In a small hydraulic damper, two ball valves sit in the piston and open when the oil passes 150 bar. This part closes each valve's bore and sets its spring.

From the piston's face inward: an M4 × 0.5 thread, 3.5 mm deep; then the spring, 3.1 mm outside and 1.9 mm inside, whose outer end lies about 2.5 mm below the face when it presses with the right 23 N; then a ball on a 1.4 mm seat. When the ball lifts, all the oil has to leave through this same bore, and its way out must nowhere be narrower than the seat. Nothing may stand proud of the piston's face.

The force is set on a test bench, by turning, and must then stay. The part lives in clean oil up to 100 °C. We use 3,000 a year.

The oil has no way out except through the screw, so the screw is hollow and its key socket is part of the passage. A 1.55 mm hole gives 1.89 mm², more than the 1.54 mm² of the ball's seat, so the seat stays the narrowest place.

The same hole is the pilot for a broached hexagon, 1.5 mm across flats and 1.5 mm deep. Below it 0.5 mm of full ring remains. The spring's wire runs from 1.9 to 3.1 mm diameter and so rests wholly on that ring, inside the 0.3 mm end chamfer.

At 2 mm long the screw lies 0.5 mm below the piston's face when the spring is at its set length, and the fine thread allows small corrections both ways. A spring that is too strong needs the screw backed off, and there is one full turn for that before it comes flush. A screw of 2.5 mm would be flush from the start, and each quarter turn outward would leave it 0.125 mm proud of the face, which is not allowed. The shorter screw still has nearly three turns of thread, which are ample. With 23 N on nearly three turns strength is no question, so I choose 303, which turns and broaches easily at this size. Thread locker keeps the setting.

The model, in FreeCAD:

```python
"""Relief screw. Hollow: the oil leaves through its key socket."""

import math

import FreeCAD as App
import Part
from FreeCAD import Vector

RELIEF_THREAD = 4
RELIEF_SCREW_L = 2  # lies 0.5 mm below the piston's face at the set length: one turn of room outward
RELIEF_KEY = 1.5
RELIEF_KEY_DEPTH = 1.5


def hex_socket(flats, top, depth):
    radius = flats / 2 / math.cos(math.radians(30))
    corners = [
        Vector(radius * math.cos(math.radians(60 * i)), radius * math.sin(math.radians(60 * i)), top - depth)
        for i in range(6)
    ]
    key = Part.Face(Part.makePolygon(corners + corners[:1]))
    return key.extrude(Vector(0, 0, depth))


screw = Part.makeCylinder(RELIEF_THREAD / 2, RELIEF_SCREW_L)
screw = screw.makeChamfer(0.3, [e for e in screw.Edges if isinstance(e.Curve, Part.Circle)])
screw = screw.cut(Part.makeCylinder((RELIEF_KEY + 0.05) / 2, RELIEF_SCREW_L + 2, Vector(0, 0, -1)))
screw = screw.cut(hex_socket(RELIEF_KEY, RELIEF_KEY_DEPTH, RELIEF_KEY_DEPTH))

result = screw
Part.show(result)
```
